A light sensor inside a toy robot looks out through a 3.6 mm hole in the chin, and the hole has to be closed against dust and crumbs without dimming the view. The hole's axis is level, 10.4 mm above the floor; it runs about 5.6 mm from the curved outer skin to a flat pad inside, 7.2 mm wide and reaching up to 3 mm above the axis; below, the shell's rising floor meets the pad 2.3 mm under the axis at the middle and 2.2 mm at the sides. A circuit board's edge stands 2.7 mm behind that pad. The part goes in from inside, is glued, carries none of the robot's leaning or pulling loads, and is needed 50,000 times a year.

A plug that reaches the hole's lower rim leaves no ledge for crumbs to lie on, so I choose a clear polycarbonate moulding rather than a flat pane behind the wall.

The plug is 3.4 mm across at the pad and tapers slightly toward the outside, so it enters without scraping. It ends in a flat, polished face square to its axis, 3.6 mm in front of the pad. A face that followed the skin's curve would spoil the view: at the hole's axis the skin leans about 39° from upright, and polycarbonate (index 1.585) lets no light out beyond 39°. Looking level, the sensor would meet a mirror in the lower half of such a face, and in the upper half its view would be bent upward by some 30° or more. The flat face's lower edge lies 0.4 mm below the skin, which keeps it from being scratched on the floor, and crumbs find no ledge. Above it a hollow remains, 2 mm deep at the axis and about 3 mm at the top; it is open below, so crumbs can drop out, but dust that clings to the face must be wiped off.

A flange 7.2 × 4.2 mm and about 1.2 mm thick lies on the pad. It sets the depth, keeps the plug from coming out forward and gives about 20 mm² for glue. It reaches 2.1 mm below the axis; at 2.4 mm its lower corners would strike the shell's floor by nearly 0.2 mm, more than the plug's 0.1 mm of play, and it would stand off the pad. It reaches no further above the axis than below, so the window fits either way up; a difference of 0.3 mm would be hard to see at assembly. Behind the flange 1.5 mm stays free to the circuit board. Against a poke from outside only the glue holds, so the bond should cover the whole flange. The mould parts in the flange, away from the optical faces.

The model, in OpenSCAD:

```openscad
// Chin window. A clear plug before the light sensor.
//
// The origin lies on the floor under the middle of the robot's body; z is up, and the robot faces -y.

$fn = 96;

RIB = 1.2;
DRAFT = 0.75;  // degrees
SLOPE = tan(DRAFT);
PLAY = 0.1;  // a side, between pieces that locate each other
CHIN_Z = 10.4;
CHIN_D = 3.6;
CHIN_PAD_Y = -40;
CHIN_PLUG = 3.6;  // how far the plug reaches in front of the pad

d = CHIN_D - 2 * PLAY;  // at the pad

// A boss along +y, d across at its tip, that widens by the draft.
module pin(tip, d, length) {
    translate(tip)
        rotate([-90, 0, 0])
            cylinder(h = length, r1 = d / 2, r2 = d / 2 + length * SLOPE);
}

module window() {
    // both ends flat and polished, for a level view
    pin([0, CHIN_PAD_Y - CHIN_PLUG, CHIN_Z], d - 2 * CHIN_PLUG * SLOPE, CHIN_PLUG + RIB / 2);

    // clears the shell's floor, either way up
    translate([-CHIN_D, CHIN_PAD_Y + PLAY / 2, CHIN_Z - (d + 0.8) / 2])
        cube([2 * CHIN_D, RIB - PLAY / 2, d + 0.8]);
}

union() window();
```
